A table-top instrument robot needs a stand part that carries the foot of its arm's shelf 124 mm above its base plate, with both faces level. Base and shelf each have, on one line across, two M5 screw holes 14 mm either side of the middle and two holes for 4 mm dowels 24 mm either side; the dowels reach 5 mm into each piece. Behind it a 56 x 80 mm circuit board, centred 45 mm above the base, stands on spacers with M3 screws on a 47 x 71 mm pattern, and a cable grommet made for a 22 mm hole passes through at 98 mm. The arm bends it forwards with up to 17 N m, in a dry laboratory, and two are needed a year.

The job is a short column with good faces at both ends, so I mill it from 12.7 mm aluminium 6061, 58 mm wide, which holds the dowels at ±24 with metal to spare.

Bending is mild. At the foot, 17 N m over 58 x 12.7² / 6 = 1,559 mm³ gives 11 MPa. Beside the 22 mm cable hole 36 mm of width is left, and the stress is 18 MPa.

The screws work harder. They sit 6.35 mm from the edge about which the foot would tip, so each of the two takes about 1.3 kN. Their M5 threads are therefore 12 mm deep.

The dowel holes are 3.98 mm for a press fit and 6 mm deep, which leaves 1 mm under each dowel. The board's M3 threads are 7 mm deep and stay blind, so the front face is broken only by the cable hole.

The part in OpenSCAD (millimetres):

```openscad
// Upright. Lies on its front, with y toward the shelf.

$fn = 96;

BAR = 12.7; // 1/2 inch flat bar
LEAD_IN = 0.3;
PRESS = 0.02;
PITCH = [[2, 0.4], [3, 0.5], [4, 0.7], [5, 0.8], [6, 1.0]];
STAND_W = 58;
UPRIGHT_H = 124;
STAND_SCREWS = [-14, 14]; // M5 screws and dowels at both ends of the upright
STAND_DOWELS = [-24, 24];
STAND_THREAD = 12;
DOWEL_D = 4;
DOWEL_DEPTH = 5;
HARNESS_Z = 98; // cable way through the upright, wide enough for a plug beside the bundle
HARNESS_D = 22;
BOARD_Z = 45;
BOARD_HOLES = [for (x = [-23.5, 23.5], y = [-35.5, 35.5]) [x, y]];
BOARD_THREAD = 7;
EPS = 0.01;

// Cutter with its mouth at z = 0, going down.
module hole(d, depth, lead_in = 0) {
    translate([0, 0, -depth])
        cylinder(d = d, h = depth + EPS);
    if (lead_in > 0)
        translate([0, 0, -lead_in])
            cylinder(r1 = d / 2, r2 = d / 2 + lead_in + EPS, h = lead_in + EPS);
}

module blind_thread(m, depth) {
    pitch = lookup(m, PITCH);
    hole(m, depth);
    hole(m - pitch, depth + 2.5 * pitch);
}

module end_holes() {
    for (x = STAND_SCREWS)
        translate([x, 0, 0])
            blind_thread(5, STAND_THREAD);
    for (x = STAND_DOWELS)
        translate([x, 0, 0])
            hole(DOWEL_D - PRESS, DOWEL_DEPTH + 1, LEAD_IN);
}

difference() {
    translate([-STAND_W / 2, 0, -BAR])
        cube([STAND_W, UPRIGHT_H, BAR]);

    translate([0, 0, -BAR / 2])
        rotate([90, 0, 0])
            end_holes();
    translate([0, UPRIGHT_H, -BAR / 2])
        rotate([-90, 0, 0])
            end_holes();

    translate([0, HARNESS_Z, 0])
        hole(HARNESS_D, BAR + EPS, LEAD_IN);

    translate([0, BOARD_Z, 0])
        for (spot = BOARD_HOLES)
            translate(spot)
                blind_thread(3, BOARD_THREAD);
}
```
